The core of a servo rotor is to be built from sheets, making up 88 mm of length, for 20,000 motors a year.

The core is pressed on a shaft seat 36.04 mm across. Outside it carries magnets in four rings, each 22 mm long with eight magnets. A magnet is 3 mm thick, spans 37.5° and has an inner radius of 33.2 mm; the pitch is 45°. They are glued on and then taped over, and nobody will align them by hand, so the core has to place them. Each ring is turned 3.75° from the next.

A pole's flux is 1.63 mWb and turns with the rotor, so it is steady in the core. The torque peaks at 35 Nm. The axis starts and stops all day: keep the whole core under 10 kg cm².

Steady flux causes next to no loss, so the sheet can be 1 mm DC01 with a thin insulating coat, stamped in a progressive die.

Solid sheets would give 12.2 kg cm², over the limit. Eight 10.5 mm holes on a 50.5 mm circle take off 3.1 and bring the core to about 9.1. They lie under the middle of each magnet, where the flux parts to both sides. Between the poles, where half of it crosses, the full 15.2 mm of steel remains: 0.81 mWb / (15.2 x 88 mm) = 0.6 T.

Eight ribs on the rim, 4.1 mm wide and 0.8 mm high, fill the 4.3 mm gaps between magnets and place them. They stay well below the magnets' 3 mm, so the tape bears on the magnets only.

The bore is 36 mm, 0.04 mm tight on the shaft.

The model, in OpenSCAD:

```openscad
// Rotor lamination.

$fn = 192;

BORE = 74;
SEAT_D = 36;
POLES = 8;
MAGNET_T = 3;
AIR_GAP = 0.5;
TAPE_T = 0.3;
CORE_R = BORE / 2 - AIR_GAP - TAPE_T - MAGNET_T;
ROTOR_SHEET = 1;
CORE_HOLE = 10.5;
CORE_HOLE_CIRCLE = 50.5;
// the ribs between the poles place the magnets over the holes
POLE_RIB_H = 0.8;
POLE_RIB_W = 4.1;
POLE_RIB_R = 0.5;

module rounded_rectangle(size, r) {
    offset(r = r)
        square([size[0] - 2 * r, size[1] - 2 * r], center = true);
}

module polar(r, count, start = 0) {
    for (i = [0 : count - 1])
        rotate(start + i * 360 / count)
            translate([r, 0])
                children();
}

module lamination() {
    linear_extrude(height = ROTOR_SHEET)
        difference() {
            union() {
                circle(r = CORE_R);
                polar(CORE_R, POLES, 180 / POLES)
                    rounded_rectangle([2 * POLE_RIB_H, POLE_RIB_W], POLE_RIB_R);
            }
            circle(d = SEAT_D);
            polar(CORE_HOLE_CIRCLE / 2, POLES)
                circle(d = CORE_HOLE);
        }
}

lamination();
```
